Four of these clamp a motor's front flange and rear housing onto the tube between them. Positions are measured rearward from the mounting face.
- The head bears on a spring washer 1.6 mm thick, whose seat is at 7 mm in a notch 14 mm wide. Nothing may stand past the mounting face.
- The rod passes a 6.6 mm hole in the flange.
- It then runs beside the tube, which is 111 mm across and 210 mm long. The rod's axis is 59.4 mm from the tube's axis.
- The housing has an M6 thread from 230 to 244 mm.
- Clamp force: 3.3 kN per rod. The steel tube may reach 100 °C while the rod stays at 40 °C.
- It is tightened from the front, in a damp shop.
- 6,000 a year are needed.

At 6,000 a year a long special screw is worth heading from wire. The shank stays at 5.35 mm, the pitch diameter, so an M6 thread can be rolled straight onto it. It clears the tube by 59.4 − 55.5 − 2.7 = 1.2 mm.

Under the head the rod is 235 mm long, which puts 10.4 mm of it into the housing. The head is 10 mm across and 5 mm high and stops 0.4 mm below the mounting face. A 5 mm hexagon socket lets a key reach it inside the notch.

A tube 60 K hotter grows 210 × 12e-6 × 60 = 0.15 mm more than the rod, which adds about 3.1 kN. The total of 6.4 kN over the thread's 20.1 mm² is about 320 MPa. The 23MnB4 is hardened to class 10.9, which carries this with ample margin. Blackening would soon let the bare rod rust in a damp shop. The finish is therefore a zinc-flake coat of about 5 µm, which a 6g thread has room for and which, unlike electroplating, brings no hydrogen into the hard steel.

The part in build123d (millimetres):

```python
"""Tie rod. Headed from wire at the pitch diameter, so the rolled thread stands proud of the shank.
Finish: zinc flake, about 0.005 thick; the sizes are those before coating.

z = 0 is the underside of the head, 5.4 mm behind the mounting face, and Z points to the front.
"""

from build123d import *

LEAD_IN = 0.5
ROD_D, ROD_THREAD, ROD_L, ROD_THREAD_L, ROD_TIP = 5.35, 6, 235, 13, 0.8
ROD_HEAD_D, ROD_HEAD_H, ROD_SOCKET, ROD_SOCKET_DEPTH = 10, 5, 5, 3


def half_section(points):
    """The half section of a round piece, from corners (r, z), (r, z, "C", chamfer) or (r, z, "R", radius)."""
    with BuildSketch(Plane.XZ) as section:
        Polygon(*[p[:2] for p in points], align=None)
        for r, z, *edge in points:
            if edge:
                corner = section.vertices().sort_by_distance((r, z, 0))[0]
                (chamfer if edge[0] == "C" else fillet)(corner, edge[1])
    return section.sketch


with BuildPart() as rod:
    revolve(half_section([(0, ROD_HEAD_H), (ROD_HEAD_D / 2, ROD_HEAD_H, "C", LEAD_IN), (ROD_HEAD_D / 2, 0), (ROD_D / 2, 0, "R", 0.3),
                          (ROD_D / 2, ROD_THREAD_L - ROD_L), (ROD_THREAD / 2, ROD_THREAD_L - ROD_L), (ROD_THREAD / 2, -ROD_L, "C", ROD_TIP), (0, -ROD_L)]), Axis.Z)
    with BuildSketch(Plane.XY.offset(ROD_HEAD_H)):
        RegularPolygon(ROD_SOCKET / 2, 6, major_radius=False)
    extrude(amount=-ROD_SOCKET_DEPTH, mode=Mode.SUBTRACT)

result = rod.part
```
